- Holds five steel tubes as one replaceable bundle in the bar of a staining head: one suction tube, 2.5 mm across, in the middle, and four dispensing tubes of 1.6 mm around it.
- Datum: the bar's top face, on the axis of the bundle's bore.
- The bar is 12 mm thick, with a 12 mm bore. An M3 set screw comes in from the side, 6 mm below the top.
- Each bundle is set for height on site, 1.5 mm either way.
- The tubes enter a cup 12.4 mm wide and must stay 2 mm clear of its wall.
- Loads: light hose pull and an occasional knock.
- Water, alcohol and stains run over it.
- Four in each machine, 600 a year.

A round body in a round bore suggests turning, and PVC suits the wet surroundings. The shank is 11.94 mm across, so it slides in the 12 mm bore for setting. A 15 mm flange stops the bundle from dropping through, and at the middle setting it stands 1.5 mm above the bar.

The dispensing tubes stand on a 3.1 mm radius. Their outsides reach 3.9 mm, which leaves 2.3 mm to the cup's wall. Between the middle hole and the outer ones 0.95 mm of plastic remains. All holes are 0.1 mm over their tubes, for epoxy.

The holder is 24 mm long, but the lower 13 mm is bored out to 8.5 mm. The 1.7 mm holes are then only 11 mm deep, about 6.5 diameters, and a small drill stays on course. They are drilled in a jig. The set screw presses on the solid upper part, except near the highest setting, where half of it meets the 1.7 mm wall.

CAD program (FreeCAD, mm):

```python
"""Probe holder. z = 0 is the underside of the flange, which stands 1.5 mm above the bar's top face at the middle setting."""

import FreeCAD as App
import Part
from FreeCAD import Vector

UP = Vector(0, 0, 1)
BOND = 0.1  # a hole lies so much over the tube or pin that is set in it with epoxy
RUNNING = 0.06  # a journal lies so much under its reamed hole
LEAD_IN = 0.4
PROBE_D, PROBE_FLANGE, PROBE_L, PROBE_RING, VACUUM_D, DISPENSE_D = 12, 15, 24, 3.1, 2.5, 1.6

NOZZLES = [App.Rotation(UP, 45 + 90 * k).multVec(Vector(PROBE_RING, 0, 0)) for k in range(4)]


def turned(*outline):
    """Revolves (radius, z) corners about z."""
    points = [Vector(x, 0, z) for x, z in outline]
    section = Part.Face(Part.makePolygon(points + points[:1]))
    return section.revolve(Vector(0, 0, 0), UP, 360)


def holes(places, d, depth):
    """Cylinders that rise from the given places."""
    return [Part.makeCylinder(d / 2, depth, p, UP) for p in places]


r, low = (PROBE_D - RUNNING) / 2, 2 - PROBE_L
bottom = Vector(0, 0, low)
holder = turned((0, low), (r - LEAD_IN, low), (r, low + LEAD_IN), (r, 0), (PROBE_FLANGE / 2, 0), (PROBE_FLANGE / 2, 2), (0, 2))
tools = holes([bottom], 8.5, PROBE_L - 11)
tools += holes([bottom], VACUUM_D + BOND, PROBE_L)
tools += holes([p + bottom for p in NOZZLES], DISPENSE_D + BOND, PROBE_L)
for tool in tools:
    holder = holder.cut(tool)

result = holder.removeSplitter()
Part.show(result)
```
